We need the moving plate of a spring-applied holding brake. Springs push it onto a friction disc, and an electromagnet pulls it back 0.15 mm.

- Magnet: inner pole 24 across with a 9 mm bore, outer pole from 39 to 52.2. It must pull the plate fully against six springs of 25 N, spaced round radius 22.7, starting at 30°.
- Disc: lining from 31 to 38 across, on the other side.
- Three fixed posts, 5.5 across, at radius 22.3 and 60°, 180° and 300°, guide the plate and stop it turning.
- An 8 mm shaft turns in the middle.
- The housing is 53.8 inside.

The disc puts up to 1 N m on the plate, either way. Backlash here is felt at the machine's axis, so keep it small. The gap must hold to 0.05 mm, in dry dust at up to about 100 °C. Yearly need: 20,000.

The plate is part of the magnetic circuit, so it is plain low-carbon steel, DC01. It is blanked, then ground on both faces because its thickness is part of the gap, and phosphated against rust.

Flux from the inner pole must spread outward through the plate. At 3.8 mm thick the section round the pole's edge is π × 24 × 3.8 = 287 mm², against a pole face of 389. The plate then works at 1.36 times the pole's density, which mild steel can carry at this pull.

It is 52 across, to cover nearly all of the outer pole and clear the housing. The 10 mm bore leaves 1 mm round the shaft.

The three holes are drilled after blanking, as a punch would burst the thin rim outside them, and then reamed to 5.6. Their 0.1 of play at radius 22.3 is about a quarter of a degree. With that play one post may take the whole 1 N m, but this is only 45 N, so the 0.9 mm of steel outside each hole is enough.

CAD program (OpenSCAD, mm):

```openscad
// Armature.

$fn = 96;

MAGNET_BODY_OD = 52;
BRAKE_R = 22.3;
BRAKE_SCREW_ANGLE = 60;
ARMATURE_T = 3.8;
ARMATURE_ID = 10;
SPACER_D = 5.5;
GUIDE_PLAY = 0.1;

linear_extrude(ARMATURE_T)
    difference() {
        circle(d = MAGNET_BODY_OD, $fn = 180);
        circle(d = ARMATURE_ID);
        for (i = [0:2])  // reamed: the spacers guide it and take its torque
            rotate(BRAKE_SCREW_ANGLE + i * 120)
                translate([BRAKE_R, 0])
                    circle(d = SPACER_D + GUIDE_PLAY);
    }
```
